Two return springs throw a contactor's armature open when its coil is switched off. Their fixed ends need a support on the frame.

Datum: the mounting face, midway between two M6 bolts that are 84 mm apart.
- Each spring rocks on a steel dome with a 20 mm flat base and a press-in peg, 6 mm in diameter and 4 mm long.
- The centres of the bases lie 41 mm in front of the face, 24 mm from the bolt line toward the hinge, and 28 mm to each side.
- The springs' axes make 30° with the mounting face. They push the support outward and away from the hinge.
- Each spring gives 42 N open and 83 N closed, for one million operations.
- Dry, dusty cabinet air.
- Make 1,000 a year.

Both springs push on one side of the bolts, so this is a bracket loaded in bending a million times. I laser-cut it from 4 mm DC01, bend it twice and zinc-plate it.

- **Shape:** a flange lies on the mounting face and a shelf stands out from it. The shelf's outer part is bent up 30°, which sets the domes square to the springs.
- **Thickness:** 4 mm holds the full length of each dome's peg. With the armature closed, the stress across the bolt holes is 166 N × 46 mm / ((104 − 13) × 4² / 6) = 31 MPa, low for mild steel.
- **Width:** 104 mm leaves 10 mm outside each bolt's centre.
- **Seats:** the raised part is flat for about 12 mm inward of each peg, so the 20 mm domes clear the bend.
- **Holes:** they are drilled after bending, and those for the pegs are reamed for the press fit.

The model, in CadQuery:

```python
"""Spring rest.

The origin is a corner of the yoke, the contactor's frame. The mounting face lies at x = 3,
as a 3 mm retainer comes between, and the bolt line at z = -233, with y = 0 midway between the bolts.
x points out of the face, and z from the bolts toward the hinge.
"""

from math import cos, radians, sin, sqrt, tan
import cadquery as cq


def polar(point, length, angle):
    return (point[0] + length * cos(radians(angle)), point[1] + length * sin(radians(angle)))


def place(x, z, angle=0, y=0):
    """A frame in the side view, its x axis raised by angle."""
    return cq.Location((x, y, z), (0, 1, 0), -angle)


def seat(x, z, angle, y=0):
    """A screw's seat whose axis points along angle in the side view."""
    return place(x, z, angle - 90, y)


def spot(frame, x, z):
    """A point of a frame, in its parent's side view."""
    point = (frame * cq.Location((x, 0, z))).toTuple()[0]
    return (point[0], point[2])


CLEAR = {3: 3.4, 5: 5.5, 6: 6.6, 8: 9, 10: 11, 16: 17.5}  # ISO 273 clearance holes
PLATE = 10
PLATE_R = 12
CORE_L = 158
POLE_T = 8
SHIM_T = 0.2  # a brass shim, clamped between core and pole face, is the magnet's residual gap
POLE_Z = -PLATE - CORE_L - SHIM_T - POLE_T
SWING = 15
EDGE_R = 1
PRISM_T = 5
SEAT_R, SEAT_ANGLE = 3, 15  # the armature hinges on a knife edge, which bears this far round a hollow seat, in the line of its load
PIVOT = (PRISM_T - EDGE_R, POLE_Z + SEAT_R - (SEAT_R - EDGE_R) * cos(radians(SEAT_ANGLE)))


def swung(angle):
    """The armature's frame in the yoke's, so many degrees toward closed."""
    return place(*PIVOT, -angle) * place(*polar((0, 0), SEAT_R - EDGE_R, 90 + SWING + SEAT_ANGLE))


UPRIGHT_X = 15
FACING_T = 5
LEG_TOP = -SEAT_R - FACING_T
ELBOW = (UPRIGHT_X, LEG_TOP / cos(radians(SWING)) + UPRIGHT_X * tan(radians(SWING)))
SPRING_D = 20
RETURN_L, RETURN_WIRE, RETURN_Y = 24, 2.2, 28
PEG_D = 6
HEEL_ANGLE, RETURN_ANGLE = -25, -60  # the return springs seat the armature and throw it open, with 1.5 Nm open and 2 Nm as the contacts part
DOME_R = 10  # they rock on domes at both ends as the heel swings
DOME_SEAT = sqrt(DOME_R ** 2 - (SPRING_D / 2 - RETURN_WIRE) ** 2)
HEEL_CENTRE = (UPRIGHT_X - PLATE_R, ELBOW[1] + PLATE_R * tan(radians(90 - SWING) / 2))
HEEL = polar(HEEL_CENTRE, PLATE_R + PLATE, HEEL_ANGLE)
RETURN_FEET = [seat(*polar(HEEL, DOME_SEAT, RETURN_ANGLE), RETURN_ANGLE, y) for y in (-RETURN_Y, RETURN_Y)]
RETURN_SEATS = [swung(0) * foot * seat(0, RETURN_L + DOME_SEAT, -90) for foot in RETURN_FEET]
REST_T, REST_W, REST_END, REST_BOLT = 4, 104, -244, (-233, 42)
SEAT_ARM = 13  # flat on each side of a spring seat
RETAINER_T = 3


def bent(line, t, r, width):
    """A strip bent along line, which is its right-hand face, to r inside; the width lies evenly about the XZ plane."""
    near = [cq.Vector(*point) for point in line]
    legs = [(b - a).normalized() for a, b in zip(near, near[1:])]
    lefts = [cq.Vector(-leg.y, leg.x) for leg in legs]
    corners = [(m + n) * (t / (1 + m.dot(n))) for m, n in zip(lefts, lefts[1:])]
    far = [p + shift for p, shift in zip(near, [lefts[0] * t, *corners, lefts[-1] * t])]
    strip = cq.Workplane("XZ").polyline(near + far[::-1]).close().extrude(width / 2, both=True)
    for a, b, right, left in zip(legs, legs[1:], near[1:-1], far[1:-1]):
        inner, outer = (left, right) if a.cross(b).z > 0 else (right, left)
        for corner, radius in ((inner, r), (outer, r + t)):
            edge = cq.selectors.NearestToPointSelector((corner.x, 0, corner.y))
            strip = strip.edges(edge).fillet(radius)
    return strip


def about(width, middle=0):
    return (middle - width / 2, middle + width / 2)


REST_SEATS = [seat(RETAINER_T + REST_T, REST_BOLT[0], 0, y) for y in about(2 * REST_BOLT[1])]

knee, tip = sorted(spot(RETURN_SEATS[0], x, 0) for x in about(2 * SEAT_ARM))
rest = bent([tip, knee, (RETAINER_T, knee[1]), (RETAINER_T, REST_END)], REST_T, REST_T, REST_W)
for seats, diameter in ((REST_SEATS, CLEAR[6]), (RETURN_SEATS, PEG_D)):
    for frame in seats:
        rest = rest.cut(cq.Workplane(cq.Plane(frame)).circle(diameter / 2).extrude(-REST_T))

result = rest
```
